Half of a quick coupler: it stays on a robot's flange, and a 4.3 kg head hangs from it. The flange face is z = 0, down is negative.

- Flange: ISO 9409-1-50-4-M6, recess 31.5 mm, threads at 45°; a 6 mm dowel at 0° on 25 mm radius stands 5 mm proud.
- Head's ring: a shelf from −11.08 to −21, bore 36.1 mm; below it a 55 mm room down to −27. Four ways through the shelf, one 21 mm wide and three 15 mm, reach 27.5 mm out, where their corners are rounded to 3 mm. The ring goes on with its wide way at 0°, and is then turned until that way lies at −45°. A 3 mm dowel stands in the room up to −22.5; once the ring is turned it lies at x = −8.55, y = 22, and stops against the side of the lug at 90°.
- A 4 mm plunger tip enters at −90°, z = −16, to 16 mm radius.
- A soft ring, 20 mm outside and 2.5 thick, lies in a pocket whose floor is at −28, and must be squeezed.

Worst moment 28 N m. Coupled by hand, often. 150 a year.

Repeated coupling and high contact loads call for aluminium 7075-T6. Left bare, it would gall on the head's ring, which is of the same alloy, so the plug is hard-anodised, about 25 µm thick. Half of that thickness is growth: on plug and ring together it would take 0.05 mm of the groove's play, so groove, neck and pilot are held to size after coating. The ring is still bare; its designer is asked for the same coating, with the shelf held to 9.92 mm and the bore to 36.1 mm after it. The body is turned, with a 70 mm disc against the flange and a 31.46 mm pilot in its recess. Below lies a groove with a 36 mm neck. Lugs 5 mm thick are then milled, one 20 mm wide and three 14, so the head fits one way only. The gaps' inner corners lie at 14.5 mm; at 15.5 mm those beside the wide lug would foul the shelf by 0.03 mm. The 14 mm lugs' outer corners have a 1 mm chamfer, since sharp ones would clear the ways' rounded ones by only 0.04 mm. Both places clear by 0.4 mm.

The groove is 10 mm wide for a shelf of 9.92, which leaves 0.08 mm of play. The end at −26 squeezes the soft ring by 0.5 mm and takes up that play.

At 28 N m one lug takes about 28 / 0.045 = 620 N. On a 14 × 5 mm root with a 4.5 mm lever that is 48 MPa, far below yield.

The four M6 screws sit in counterbores between the lugs, where a key reaches them. A 6.1 mm hole clears the dowel, and a 4.2 mm hole in the neck takes the plunger. A 22 mm bore from above saves weight.

CAD program (FreeCAD, mm):

```python
"""Coupler plug, hard-anodised; its sizes hold after coating."""

import math
import FreeCAD as App
import Part
from FreeCAD import Vector

Y = Vector(0, 1, 0)
Z = Vector(0, 0, 1)
CLEARANCE = {6: 6.6}  # ISO 273, medium
EDGE = 0.5  # lead-in chamfer of turned edges
FIT = 0.02


def polar(r, angle, z=0):
    a = math.radians(angle)
    return Vector(r * math.cos(a), r * math.sin(a), z)


def blind_hole(at, along, d, depth, lead=0.5):
    """A drilled hole, d across to its depth, that ends in the drill's point."""
    r = d / 2
    bore = Part.makeCylinder(r, depth + lead, at - along * lead, along)
    tip = Part.makeCone(r, 0, 0.6 * r, at + along * depth, along)
    return bore.fuse(tip)


def counterbored(at, along, d, depth, recess, lead=0.5):
    """A through hole with a counterbore (d, depth)."""
    bore = Part.makeCylinder(d / 2, depth + 2 * lead, at - along * lead, along)
    head = Part.makeCylinder(recess[0] / 2, recess[1] + lead, at - along * lead, along)
    return bore.fuse(head)


ISO_9409 = {"circle": 50, "recess": 31.5, "pin": 6}  # ISO 9409-1-50-4-M6
COUPLER = {"r": 35, "flange": -11, "neck": 18, "lugs": (-26, -21), "reach": 27, "wide": (20, 14, 14, 14)}  # one lug is wider, so that the head goes on one way only


def plug_profile():
    r, flange, neck, reach = COUPLER["r"], COUPLER["flange"], COUPLER["neck"], COUPLER["reach"]
    bottom, top = COUPLER["lugs"]
    pilot = ISO_9409["recess"] / 2 - FIT
    return [
        (0, bottom), (reach - EDGE, bottom), (reach, bottom + EDGE), (reach, top),
        (neck, top), (neck, flange),
        (r - EDGE, flange), (r, flange + EDGE), (r, -EDGE), (r - EDGE, 0),
        (pilot, 0), (pilot, 4 - EDGE), (pilot - EDGE, 4),
        (11 + EDGE, 4), (11, 4 - EDGE), (11, -20), (0, -20),
    ]


def lug_gap(k):
    """What is milled away between a lug and the next. It flares from 25.1 on, which chamfers the narrow lugs' outer corners and misses the wide one's."""
    this, next_ = COUPLER["wide"][k] / 2, COUPLER["wide"][(k + 1) % 4] / 2
    bottom, top = COUPLER["lugs"]
    start = bottom - 1
    points = [(next_, 14.5), (14.5, this), (25.1, this), (29.1, this - 4), (32, 32), (next_ - 4, 29.1), (next_, 25.1)]
    points = [Vector(x, y, start) for x, y in points]
    gap = Part.Face(Part.makePolygon(points + points[:1])).extrude(Z * (top - start))
    # the two upright edges nearest the axis
    inner = [e for e in gap.Edges
             if e.BoundBox.ZLength > 1 and math.hypot(e.CenterOfMass.x, e.CenterOfMass.y) < 20]
    return gap.makeFillet(3.5, inner).rotated(Vector(0, 0, 0), Z, 90 * k)


def plug_holes():
    r, flange = ISO_9409["circle"] / 2, COUPLER["flange"]
    holes = [counterbored(polar(r, 45 + 90 * k, flange), Z, CLEARANCE[6], -flange, (11, 6.5)) for k in range(4)]
    holes.append(blind_hole(polar(r, 0), -Z, ISO_9409["pin"] + 0.1, 6))
    holes.append(blind_hole(Vector(0, -COUPLER["neck"], -16), Y, 4.2, 2.5))
    return holes


points = [Vector(r, 0, z) for r, z in plug_profile()]
part = Part.Face(Part.makePolygon(points + points[:1])).revolve(Vector(0, 0, 0), Z, 360)
part = part.rotated(Vector(0, 0, 0), Z, 45)  # keeps the seam out of the lugs
for k in range(4):
    part = part.cut(lug_gap(k))
for tool in plug_holes():
    part = part.cut(tool)

result = part.removeSplitter()
Part.show(result)
```
